Inside a spring-loaded check valve a disc lifts 28 to let coolant pass. Its spindle guides it and also limits the lift. Two per cabinet, 600 a year.

Heights are from the valve's seat, with the disc shut. The disc is 8 thick with a 12.2 bore, and lies from 2.5 to 10.5. Under it a rubber seal, 3 thick when free, is to be squeezed to 2.5. Below that a washer, 3 thick with a 6.6 hole, has its top at 0 and is held by an M6 × 12 screw from below.

A fixed PTFE bush of 12 bore reaches from 42 to 72; its lower end is the stop. The spring stands on the disc and has an inside diameter of 22.8. The pipe above is free. Flow pushes the open disc against its stop with about 100 N. Liquid: 25% propylene glycol, 55 °C.

One turned piece can do three jobs: guide, clamp and stop.

The shaft is 11.9, which gives 0.1 of play in the bush. It is 76 long, so it stands 4 out of the bush when shut and fills all 30 of it through the whole stroke.

A 20 collar starts at 10.5. The screw pulls the washer against the spindle's end, and between washer and collar there is room for exactly 8 of disc and 2.5 of seal. The squeeze is therefore set by the turning, not by how hard the screw is tightened.

The collar's other face is at 14. After 28 of lift it meets the bush at 42 and stops the disc. It passes inside the spring with 1.4 to spare all round.

The M6 thread is 12 deep, of which the screw uses 9. Material is 316, turned from 20 bar, so the collar needs no cut on its outside.

CAD program (FreeCAD, mm):

```python
"""Spindle."""

import FreeCAD as App
import Part
from FreeCAD import Vector

JOINT = 2.5
CHECK_LONG = 90
CHECK_SEAT = 12
CHECK_LIFT = 28
POPPET = (116, 8)
SPINDLE_D = 12
COLLAR_D = 20
CLIP_Z = 84
POPPET_TOP = JOINT + POPPET[1]
GUIDE_BUSH = (21, 30)
SPINDLE_LONG, COLLAR_TOP = CHECK_LONG - CHECK_SEAT - 2, CLIP_Z - GUIDE_BUSH[1] - CHECK_LIFT - CHECK_SEAT

collar = Part.makeCylinder(COLLAR_D / 2, COLLAR_TOP - POPPET_TOP, Vector(0, 0, POPPET_TOP))

result = Part.makeCylinder((SPINDLE_D - 0.1) / 2, SPINDLE_LONG).fuse(collar)
result = result.cut(Part.makeCylinder(6 / 2, 12))  # M6
result = result.cut(Part.makeCylinder(5 / 2, 16))
result = result.removeSplitter()

Part.show(result)
```
